The traction battery of a driverless forklift slides out of the rear module through a bulkhead. The opening needs a cover. Heights are from the floor, widths from the centre line.

- Bulkhead: 8 mm steel plate, flat and upright, 757 mm to each side. Its shoulders slope inward above 1,620 mm.
- Opening: ±570 mm wide, from 935 to 1,570 mm high.
- Four threaded through-holes of an electrical panel, at ±270 mm and 470 and 810 mm high, must be covered as well against dust.
- Two ledges stand out of the bulkhead below, with their tops at 355 mm.
- Loads pass in front, so nothing should stand out more than 15 mm.
- It is opened only to change or service the battery, a few times in the truck's life, by fitters with hand tools.
- Dry indoor use; 60 a year.

A cover opened so rarely needs no hinges or locks. It is a flat 3 mm S235 sheet, laser cut, painted and held by screws.

One sheet covers both the battery's opening and the panel's holes below it. It measures 1,240 × 1,240 mm, from 360 to 1,600 mm above the floor. That leaves 5 mm over the ledges, stays below the sloping shoulders, and laps the opening by 50 mm at the sides and 30 at the top.

Six 9 mm holes take M8 button screws into threads in the 8 mm bulkhead: three down each side, 595 mm per pitch. With the heads, the door stands out by less than 8 mm. Corners have a 6 mm radius.

The price of a single sheet is its weight: 1.24² m² × 3 mm of steel is 36 kg, so two people should lift it off.

The part in CadQuery (millimetres):

```python
"""Battery door, drawn lying flat: x from the centre line, y is the height from the floor, z out from the bulkhead's face."""

import cadquery as cq

DECK_Z = 355
DOOR_X, DOOR_TOP = 620, 1600
DOOR_SCREWS = [(x, z) for x in (-595, 595) for z in (385, 980, 1575)]
CLEAR = {3: 3.4, 4: 4.5, 5: 5.5, 6: 6.6, 8: 9, 10: 11, 12: 13.5, 16: 17.5, 20: 22}  # ISO 273


def oblong(x0, x1, y0, y1, z, r):
    return (
        cq.Workplane("XY")
        .moveTo((x0 + x1) / 2, (y0 + y1) / 2)
        .rect(x1 - x0, y1 - y0)
        .extrude(z)
        .edges("|Z")
        .fillet(r)
    )


def make_battery_door():
    screws = cq.Workplane("XY").pushPoints(DOOR_SCREWS).circle(CLEAR[8] / 2).extrude(3)
    return oblong(-DOOR_X, DOOR_X, DECK_Z + 5, DOOR_TOP, 3, 6).cut(screws)


result = make_battery_door()
```
